The link swings a counterweight about the lower pivot of a balanced arm. Its datum is the pivot axis on the face toward the arm. It turns on two 35 × 62 × 14 mm bearings with a 12 mm spacer between them and a 1 mm shim; behind them sits a 140 mm brake with a 3 mm spigot and four M6 screws on a 78 mm circle. Two M4 screws in the far face, at 83 mm, ±28°, hold the brake's cover. A 20 mm rod pin stands on the datum face at 225 mm, 0°; it sits 14 mm deep, and an M8 screw holds it. The weight's spacer block, 120 × 110 mm, bolts to the far face, centred at 222 and −20 mm, with M10 screws 90 × 76 mm apart. A stop bush of 18 mm runs at radius 58 mm from 39° to 131°, and a 14 mm lock pin lives at 83 mm, 73°. The weight's moment is 220 N·m. Nothing may reach beyond 340 mm. Build rate: 30 a year.

Here mass is welcome, since the link is part of the counterweight. That points to mild steel plate, flame-cut and then machined.

The thickness follows from the pivot: 6 mm lip, 14 + 12 + 14 mm of bearings and spacer, 1 mm shim and 3 mm brake spigot make 50 mm. The lip stops the outer rings. The brake's face and both bearing seats are cut in one set-up, so the brake runs true to the bearings.

The plate is round at the pivot, with R 72, and ends 285 mm out. Its farthest corner is 293 mm from the axis, inside the 340 mm limit. Where the weight bolts on it is at least 118 mm deep, and even the full 220 N·m puts less than 3 MPa on it there.

An arc slot 19 mm wide in the near face forms the stops. The lock pin's 14 mm guide ends in an M12 thread, so the pin can be driven by a screwdriver from behind.

CAD program (OpenSCAD, mm):

```openscad
// Lower link.

$fn = 180;
eps = 0.01;

LEAD = 0.5;  // lead-in chamfer on shafts and bores
PRESS = 0.02;
M4 = [4, 0.7, 3.3];  // thread, pitch, tap drill
M6 = [6, 1, 5];
M8 = [8, 1.25, 6.8];
M10 = 10;
WALL = 3;  // printed and formed covers
B7007 = [35, 62, 14, 44];  // angular contact, 40 degrees
B6004 = [20, 42, 12, 27];
LIFT_RANGE = [-62, 30];  // + raises the head
BRAKE_D = 140;
BRAKE_WEB = 8;
BRAKE_PCD = 78;
LIP_T = 6;
LIP_BORE = 54;
PIVOT_SEAT = B7007[1] - PRESS;
BUFFER_D = 18;
BUFFER_R = 58;
LEAN = 1;
TAIL_ANGLE = 12;
TAIL = 225;
LOCK_D = 14;
LOCK_NOSE = 41;
LOCK_THREAD = 12;
LOCK_SEAT = 0.6;
LIFT_LOCK_AT = [83, 62];  // radius and angle on the arm
LINK_T = 50;
LINK_R = 72;
LINK_END = 285;
BRAKE_COVER_EAR = 28;
CARRIER_SPACER = [120, 110, 45];
CARRIER_AT = [222, -20];
CARRIER_SCREW_GRID = [90, 76];
ROD_PIN_SEAT = 14;

BRAKE_SCREW_L = 20;
BRAKE_COVER_SCREW_L = 10;
ROD_SCREW_L = 65;
ROD_SCREW_GRIP = 49;

jog = 30;
at = 108;
low = CARRIER_AT[1] - CARRIER_SPACER[1] / 2 - 4;
corner_r = 12;
turn = TAIL_ANGLE - LEAN;  // from the arm to the link
middle = 90 + turn;
lock = polar(LIFT_LOCK_AT[0], LIFT_LOCK_AT[1] + turn);
shoulder = polar(LINK_R, 126);

function polar(r, angle) = [r * cos(angle), r * sin(angle)];

function thread_depth(screw, length, grip) = ceil(length - grip + 1.5 * screw[1]);

// Tools go down from z = 0.
module drill(d, depth) {
    translate([0, 0, -depth])
        cylinder(d = d, h = depth + eps);
}

// A blind thread, with the tap drill running on beyond it.
module tap(screw, depth) {
    drill(screw[0], depth);
    drill(screw[2], depth + ceil(2 * screw[1]));
}

module ream(d, depth) {
    drill(d, depth);
    drill(d - 0.2, depth + 0.5);
}

// A bore with its lead-in.
module seat(d, depth) {
    drill(d, depth);
    translate([0, 0, -LEAD - 0.1])
        cylinder(r1 = d / 2 - 0.1, r2 = d / 2 + LEAD + eps, h = LEAD + 0.1 + eps);
}

// Turns the tools round, to work from the front face.
module from_front() {
    translate([0, 0, -LINK_T])
        mirror([0, 0, 1])
            children();
}

// The arc in which a pin of d runs; its ends are the stops.
module stop_slot(r, d, first, last, depth) {
    width = d + 1;
    short = 0.5 / r * 180 / PI;
    a = first + short;
    b = last - short;
    steps = 60;
    translate([0, 0, -depth])
        linear_extrude(depth + eps)
            union() {
                polygon(concat(
                    [for (i = [0 : steps]) polar(r + width / 2, a + (b - a) * i / steps)],
                    [for (i = [steps : -1 : 0]) polar(r - width / 2, a + (b - a) * i / steps)]
                ));
                for (angle = [a, b])
                    rotate(angle)
                        translate([r, 0])
                            circle(d = width);
            }
}

// A lock pin's guide, which ends in the drill's point, and the thread behind it.
module lock_guide(length) {
    rotate_extrude()
        polygon([
            [0, eps],
            [LOCK_D / 2, eps],
            [LOCK_D / 2, -LOCK_NOSE],
            [LOCK_THREAD / 2, -LOCK_NOSE - LOCK_SEAT * (LOCK_D - LOCK_THREAD) / 2],
            [LOCK_THREAD / 2, -length - eps],
            [0, -length - eps]
        ]);
}

// The seat of two 7007 bearings, bored from the far end down to the lip.
module barrel_bore(length) {
    seat(PIVOT_SEAT, length - LIP_T);
    drill(LIP_BORE, length + eps);
}

// Where the rod pin stands, and the thread for its screw.
module pin_seat() {
    ream(B6004[0], ROD_PIN_SEAT + 1);
    translate([0, 0, -ROD_PIN_SEAT])
        tap(M8, thread_depth(M8, ROD_SCREW_L, ROD_SCREW_GRIP));
}

module outline() {
    // inner corners, then outer ones
    offset(r = -corner_r) offset(delta = corner_r)
        offset(r = corner_r) offset(delta = -corner_r)
            union() {
                circle(LINK_R);
                polygon([
                    [0, -LINK_R],
                    [at + jog, -LINK_R],
                    [at + 2 * jog, low],
                    [LINK_END, low],
                    [LINK_END, low + CARRIER_SPACER[1] + 8],
                    [at + 2 * jog, LINK_R + jog],
                    [at + 0.7 * jog, LINK_R + jog],
                    [at, LINK_R],
                    [lock[0] + 16, lock[1] + 16],
                    [lock[0] - 16, lock[1] + 16],
                    shoulder
                ]);
            }
}

difference() {
    translate([0, 0, -LINK_T])
        linear_extrude(LINK_T)
            outline();

    from_front() {
        barrel_bore(LINK_T);

        // brake screws
        for (k = [0 : 3])
            translate(polar(BRAKE_PCD / 2, 45 + turn + k * 90))
                tap(M6, thread_depth(M6, BRAKE_SCREW_L, BRAKE_WEB));

        // brake cover screws
        for (side = [-1, 1])
            translate(polar(BRAKE_D / 2 + 13, side * BRAKE_COVER_EAR))
                tap(M4, thread_depth(M4, BRAKE_COVER_SCREW_L, WALL));

        // carrier screws
        for (i = [-1, 1], j = [-1, 1])
            translate([CARRIER_AT[0] + i * CARRIER_SCREW_GRID[0] / 2,
                       CARRIER_AT[1] + j * CARRIER_SCREW_GRID[1] / 2])
                drill(M10, LINK_T + eps);
    }

    stop_slot(BUFFER_R, BUFFER_D, middle + LIFT_RANGE[0], middle + LIFT_RANGE[1], 15);

    translate([TAIL, 0])
        pin_seat();

    translate(lock)
        lock_guide(LINK_T);
}
```
